A welding robot turns on a hollow gear reducer filled with grease, and this fixed pipe lets a bundle of cables, 52 mm across, rise through the middle without touching grease or moving gears. Heights count from the base's reducer seat: the base has a 96 mm socket 6 mm deep with a cast hole of about 65 mm below it, the reducer presses an O-ring of 82 mm bore and 2 mm section down at height 0, its bore is 72 mm, and a 70 mm lip seal in the turret runs on the pipe between 116 and 123 mm. The turret's 76 mm hole ends at 132 mm, but at 140 mm for a short way beside the motor's pad, and the cables need a rounded bush above the edge: a rubber one of 56 mm bore that plugs into the pipe, with a rim 66 mm across and 4 mm high; the turret swings ±170° at up to 195°/s, and 1,500 pipes are needed a year.

The pipe has to hold still, seal at both ends and leave room for the cables. It is turned from C45 tube, a steel that can be hardened where the lip rubs.

A 96.08 mm flange, 6 mm thick, presses into the 96 mm socket. Its top lies flush with the reducer's seat, so the O-ring closes on it. The 62 mm bore is slightly narrower than the base's hole and leaves 5 mm round the bundle, or 2 mm inside the bush.

The body is 71 mm outside, 0.5 mm clear of the reducer all round. The 70 mm seal track runs from 108 to 133 mm, well past the lip on both sides, and is hardened and ground. Above it a 20° cone, 5 mm long, spreads the lip as the turret is lowered. The pipe ends at 138 mm, 6 mm above most of the turret's edge but 2 mm below it at the motor's pad. The bush's rim reaches 142 mm, 2 mm above the pad, and lies 5 mm inside the hole, so the bush sits clear of the turning edge.

The model, in build123d:

```python
"""Cable pipe of J1, the turret's axis. Z counts from the underside of the base; the reducer's seat is at 252."""

import math
from collections import namedtuple
from build123d import *

Round = namedtuple("Round", "start outside inside cuts", defaults=((), ()))  # rows: (diameter, up to z)


def oblong(u0, u1, v0, v1, r=0):
    return [(u0, v0, r), (u1, v0, r), (u1, v1, r), (u0, v1, r)]


def lip_lead_in(track, start, end, rising=True):
    """The row of a round piece over which a seal's lip climbs onto its track."""
    small = track - 2 * (end - start) * math.tan(math.radians(LIP_ANGLE))
    return (small, track) if rising else (track, small), end


LEAD_IN = 0.5
TIGHT = 0.08
LIP_ANGLE = 20  # DIN 3760 lead-in; the tracks of the large lip seals are induction-hardened and plunge-ground to Ra 0.4
PITCH = {3: 0.5, 4: 0.7, 5: 0.8, 6: 1, 8: 1.25, 10: 1.5, 12: 1.75, 14: 2, 16: 2}
CLEAR = {3: 3.4, 4: 4.5, 5: 5.5, 6: 6.6, 8: 9, 10: 11, 12: 13.5, 16: 18}
PORT_PITCH = {10: 1, 16: 1.5}  # DIN 908 plugs M10 x 1, oil sight glasses M16 x 1.5
J1_CARRIER_Z = 252
J1_SEAL_Z = 367
J1_PIPE = Round(246, [(96 + TIGHT, J1_CARRIER_Z), (71, J1_SEAL_Z - 7), (70, 385), lip_lead_in(70, 385, 390, False)], [(62, 390)])
WAYS = {sign + axis: Vector(*(s * (axis == a) for a in "XYZ")) for axis in "XYZ" for sign, s in (("+", 1), ("-", -1))}
ADD = Mode.ADD
CUT = Mode.SUBTRACT


def point(axis, level, spot=(0, 0)):
    u, v = spot[:2]
    return Vector(*{"X": (level, u, v), "Y": (u, level, v), "Z": (u, v, level)}[axis[-1]])


def at(face, level=0, spot=(0, 0), turn=0):
    """A place on a face: its z looks out of that face."""
    return Location(Plane(point(face, level, spot), WAYS["+Y" if face[1] == "X" else "+X"], WAYS[face])) * Rot(0, 0, turn)


def roundings(corners):
    """Each corner (u, v, radius) as one point, or as the start, middle and end of its arc."""
    out = []
    for before, corner, after in zip([corners[-1], *corners], corners, [*corners[1:], corners[0]]):
        p, radius = Vector(*corner[:2]), corner[2] if len(corner) > 2 else 0
        a, b = (Vector(*before[:2]) - p).normalized(), (Vector(*after[:2]) - p).normalized()
        half = math.acos(max(-1, min(1, a.dot(b)))) / 2
        arc = [p + a * radius / math.tan(half), p + (a + b).normalized() * radius * (1 / math.sin(half) - 1), p + b * radius / math.tan(half)] if radius else [p]
        out.append([(q.X, q.Y) for q in arc])
    return out


def sketch(axis, level, corners):
    """An outline of lines and corner arcs, across an axis."""
    runs = [[point(axis, level, q) for q in run] for run in roundings(corners)]
    edges = []
    for run, following in zip(runs, [*runs[1:], runs[0]]):
        edges += [Edge.make_three_point_arc(*run)] if len(run) == 3 else []
        edges.append(Edge.make_line(run[-1], following[0]))
    return Face(Wire(edges))


def slab(axis, start, end, corners, mode=ADD):
    extrude(sketch(axis, start, corners), amount=end - start, dir=WAYS["+" + axis], mode=mode)


def spun(profile, mode=ADD):
    """A profile of (radius, z) revolved about Z."""
    revolve(sketch("Y", 0, profile), Axis.Z, mode=mode)


def profile_of(size, lead=LEAD_IN):
    """Outside and inside lines of a round piece as (radius, z), with its outer corners chamfered."""
    lines = []
    for rows in (size.outside, size.inside or [(0, size.outside[-1][1])]):
        line, z = [], size.start
        for d, to in rows:
            d0, d1 = d if isinstance(d, tuple) else (d, d)
            line += [(d0 / 2, z)] * (line[-1:] != [(d0 / 2, z)]) + [(d1 / 2, to)]
            z = to
        lines.append(line)
    loop, runs = [Vector(*p) for p in lines[0] + lines[1][::-1]], []
    for before, p, after in zip([loop[-1], *loop], loop, [*loop[1:], loop[0]]):
        a, b = p - before, after - p
        if lead and p.X and a.normalized().cross(b.normalized()).Z > 0.99 and min(a.length, b.length) > 2.4 * lead:
            runs.append([p - a.normalized() * lead, p + b.normalized() * lead])
        else:
            runs.append([p])
    outside, inside = [[(q.X, q.Y) for run in part for q in run] for part in (runs[:len(lines[0])], runs[len(lines[0]):])]
    return outside, inside[::-1]


def turn(size, lead=LEAD_IN, mode=ADD):
    outside, inside = profile_of(size, lead)
    spun(outside + inside[::-1], mode)
    machine(size.cuts)


def pitch_of(cut):
    return (PORT_PITCH if cut.kind == "port" else PITCH)[cut.size]


def hole_profile(cut):
    """The (radius, z) line of a round cut, down from the face that it starts in."""
    deep, r = abs(cut.top - cut.floor), cut.size / 2
    if cut.kind == "countersunk":  # for ISO 10642
        return [(0, 1), (2.24 * r, 1), (2.24 * r, 0), (CLEAR[cut.size] / 2, CLEAR[cut.size] / 2 - 2.24 * r), (CLEAR[cut.size] / 2, -deep), (0, -deep)]
    mouth = [(0, 0.2), (r + LEAD_IN, 0.2), (r + LEAD_IN, 0), (r, -LEAD_IN)] if cut.kind in ("seat", "ream") else [(0, 0.2), (r, 0.2)]
    if cut.kind in ("tap", "port") and not cut.through:
        core = r - pitch_of(cut) / 2
        thread, drilled = (12, deep) if cut.kind == "port" else (deep, deep + 2.5 * PITCH[cut.size])
        return [*mouth, (r, -thread), (core, -thread), (core, -drilled), (0, -drilled - core * math.tan(math.radians(20)))]
    return [*mouth, (r, -deep), (0, -deep)]


def slot_floor(cut):
    """What an end mill sweeps from the first spot to the second."""
    start, end = [point(cut.face, cut.floor, spot) for spot in cut.spots]
    with BuildSketch(Plane((start + end) / 2, end - start, WAYS[cut.face])) as floor:
        SlotCenterToCenter((end - start).length, cut.size)
    return floor.sketch


def machine(cuts):
    """Faces, pockets, slots, seats and holes, in the order in which they are cut."""
    for cut in cuts:
        if cut.kind in ("face", "pocket", "slit"):
            slab(cut.face[1], cut.floor, cut.top + math.copysign(0.2, cut.top - cut.floor) * (cut.kind != "slit"), oblong(*cut.size), CUT)
        elif cut.kind == "slot":
            extrude(slot_floor(cut), amount=abs(cut.top - cut.floor) + 0.2, dir=WAYS[cut.face], mode=CUT)
        else:
            hole = revolve(sketch("Y", 0, hole_profile(cut)), Axis.Z, mode=Mode.PRIVATE)
            add([at(cut.face, cut.top, spot) * hole for spot in cut.spots], mode=CUT)


size = J1_PIPE
lead = LEAD_IN

with BuildPart() as piece:
    turn(size, lead)

result = piece.part
```
